Four of these parts carry a robot's console tower above its chassis, through the electronics bay. Heights are from the chassis rail's top face.

- Below: a 3.04 mm rail with an M6 nut fixed under it. The thread runs from 2.1 to 7 mm below the top face.
- Above: the tower's base plate, underside at 97 mm, 7.94 mm thick, with 7.5 mm holes. M6 × 16 screws come down through it.
- The parts stand 200 mm apart across the robot and 86 mm apart lengthwise.
- Each passes a 22 mm hole in an electronics tray.
- Someone shoves the console with 300 N, 544 mm above the rail, from any side.
- A technician must be able to tighten each part from the side with a hand tool.
- 1,200 a year.

The lengthwise shove decides the load, since the parts are closest that way: 300 N × 544 mm / 86 mm = 1.9 kN on a pair, or 0.95 kN each.

Hexagon bar, 15.875 mm across flats, gives a spanner its grip along the whole length with no milling. Its corners measure 18.3 mm and pass the tray's hole with 1.8 mm to spare. Free-cutting steel suits 1,200 turned and tapped pieces a year, and zinc protects them.

The body is 97 mm long. Below it is a 10 mm M6 stud, with a relief 2 mm long and 4.6 mm across so that the shoulder seats flat on the rail. The pull alone puts 950 / 16.6 = 57 MPa into that neck. The top has an M6 hole 14 mm deep; the screw enters 8 mm and cannot reach the bottom.

The model, in build123d:

```python
"""Tower post."""

from build123d import *

WALL = 3  # ABS covers
PLATE = 3.04
Z_TOP = 250
Z_TOWER_BASE = Z_TOP + WALL
Z_RAIL = 153
Z_RAIL_TOP = Z_RAIL + PLATE
POST_FLATS = 15.875
POST_STUD = 10
POST_RELIEF = (4.6, 2)
POST_THREAD = 14
BELOW = (Align.CENTER, Align.CENTER, Align.MAX)
CUT = Mode.SUBTRACT


def level(z, x=0, y=0):
    return Plane((x, y, z), (1, 0, 0), (0, 0, 1))


def bores(plane, spots, diameter, depth):
    """Holes that go in against the plane's normal."""
    with Locations(*(plane.location * Pos(*spot) for spot in spots)):
        Cylinder(diameter / 2, depth, align=BELOW, mode=CUT)


def turned(profile):
    """Revolves (radius, z) corners about z; a third number is a chamfer."""
    with BuildSketch(Plane.XZ) as section:
        with BuildLine():
            Polyline(*(p[:2] for p in profile), close=True)
        make_face()
        for corner in (p for p in profile if len(p) > 2):
            chamfer(section.vertices().sort_by_distance(corner[:2])[0], corner[2])
    revolve(section.sketch, Axis.Z)


top = Z_TOWER_BASE

with BuildPart() as pillar:
    with BuildSketch():
        RegularPolygon(POST_FLATS / 2, 6, major_radius=False)
    extrude(amount=top - Z_RAIL_TOP)
    turned([(0, -POST_STUD), (3, -POST_STUD, 0.7), (3, -POST_RELIEF[1]), (POST_RELIEF[0] / 2, -POST_RELIEF[1]), (POST_RELIEF[0] / 2, 0), (0, 0)])
    bores(level(top - Z_RAIL_TOP), [(0, 0)], 6, POST_THREAD)

result = pillar.part
```
